We need the shaft on which a vacuum lifter's frame turns by hand. It is fixed for good to a hub plate of weldable steel, 22 mm thick, with room for a 64 mm hole. Measured back from the plate's rear face, it carries:

- a shaft seal 80 x 100 x 10, at 2 to 12 mm
- two taper roller bearings of 65 mm bore, at 13 to 36 and 54 to 77 mm, set by a nut M65 x 2, 16 mm wide, behind them
- an oil union with a thread M42 x 1.5, 14 mm long, whose flange seats at 97 mm.

Two oil hose ends, together 36.2 mm across, pass from the union out through the front.

With the pane upright the shaft takes 13 kN across its axis and 1.9 kN m of bending at the plate. With the pane flat it takes 13 kN of pull. One per lifter, 100 a year, used outdoors.

Bending at the hub plate decides the section, and the hoses decide the bore. I turn the spindle from S355, which can be welded to the plate and is hard enough for a seal and bearings that only turn by hand.

The front end is threaded M64 x 2 and screws home against the 80 mm seal seat, so the thread carries the pull. A 4 mm bevel at its tip takes a weld that only locks it. The weakest section is the 61 mm relief behind that thread. With a 40.5 mm bore its modulus is 17,950 mm³, so 1.9 kN m gives 106 MPa.

The bore of 40.5 mm passes the hose ends and is also the drill size for the union's M42 x 1.5, cut 18 mm deep.

The step from 80 to 65 mm is the front bearing's shoulder. The journal is ground to 65.02 mm for a press fit. A 62 mm relief ends it just inside the rear bearing, so the nut can push the ring home.

The model, in CadQuery:

```python
"""Spindle. z runs forward from the union's seat; the hub plate's rear face is at z = 97."""

import cadquery as cq

LEAD_IN = 0.5
CUP_BACK = 27
CUP_SPRING_L = 20
BRACKET_T = 10
BRACKET_Z = CUP_BACK + CUP_SPRING_L
ARM_W, SOCKET_W = 60, 70
SOCKET_WALL = 4
ARM_Z = BRACKET_Z + BRACKET_T + ARM_W / 2
SOCKET_BACK = ARM_Z - ARM_W / 2 - SOCKET_WALL
SOCKET_FRONT = SOCKET_BACK + SOCKET_W
DECK_T = 4
DECK_FRONT = SOCKET_FRONT + DECK_T
DOUBLER_T = 6
SPIGOT_D = 64
FLANGE_Z = DECK_FRONT + DOUBLER_T
FLANGE_T = 17
BEARING_BORE = 65
BEARING_W = 23
FRONT_SEAT = 116
JOURNAL_D = BEARING_BORE + 0.02
SEAL_BORE = 80
HOUSING_FRONT = FLANGE_Z + FLANGE_T
HUB_GAP, HUB_T, WELD_PREP, SPIGOT_RELIEF = 2, 22, 4, (61, 3)  # the spigot is threaded M64 x 2
HUB_BACK = HOUSING_FRONT + HUB_GAP
HUB_FRONT = HUB_BACK + HUB_T
SPINDLE_Z, SPINDLE_BORE, SPINDLE_THREAD_L, RELIEF_D, RELIEF_W = 55, 40.5, 18, 62, 4  # M65 x 2 for a GUK 13 nut
UNION_THREAD = 42
UNION_THREAD_L = 18

shoulder, seat, top = FRONT_SEAT + BEARING_W - SPINDLE_Z, HUB_BACK - SPINDLE_Z, HUB_FRONT - SPINDLE_Z
journal, spigot = SPINDLE_THREAD_L + RELIEF_W, seat + SPIGOT_RELIEF[1]

spindle = (
    cq.Workplane("XY")
    .circle(BEARING_BORE / 2).extrude(SPINDLE_THREAD_L)
    .faces(">Z").workplane().circle(RELIEF_D / 2).extrude(RELIEF_W)
    .faces(">Z").workplane().circle(JOURNAL_D / 2).extrude(shoulder - journal)
    .faces(">Z").workplane().circle(SEAL_BORE / 2).extrude(seat - shoulder)
    .faces(">Z").workplane().circle(SPIGOT_RELIEF[0] / 2).extrude(SPIGOT_RELIEF[1])
    .faces(">Z").workplane().circle(SPIGOT_D / 2).extrude(top - spigot)
)

# outer rims
spindle = (
    spindle
    .faces("<Z").edges().chamfer(3 * LEAD_IN)
    .edges(cq.selectors.RadiusNthSelector(-1)).edges("<Z").chamfer(3 * LEAD_IN)
    .faces(">Z").edges().chamfer(WELD_PREP)
)

# through bore, opened out at the rear for the union
spindle = (
    spindle
    .faces("<Z").workplane().cboreHole(SPINDLE_BORE, UNION_THREAD, UNION_THREAD_L)
    .faces(">Z").edges(cq.selectors.RadiusNthSelector(0)).chamfer(3 * LEAD_IN)
)

result = spindle
```
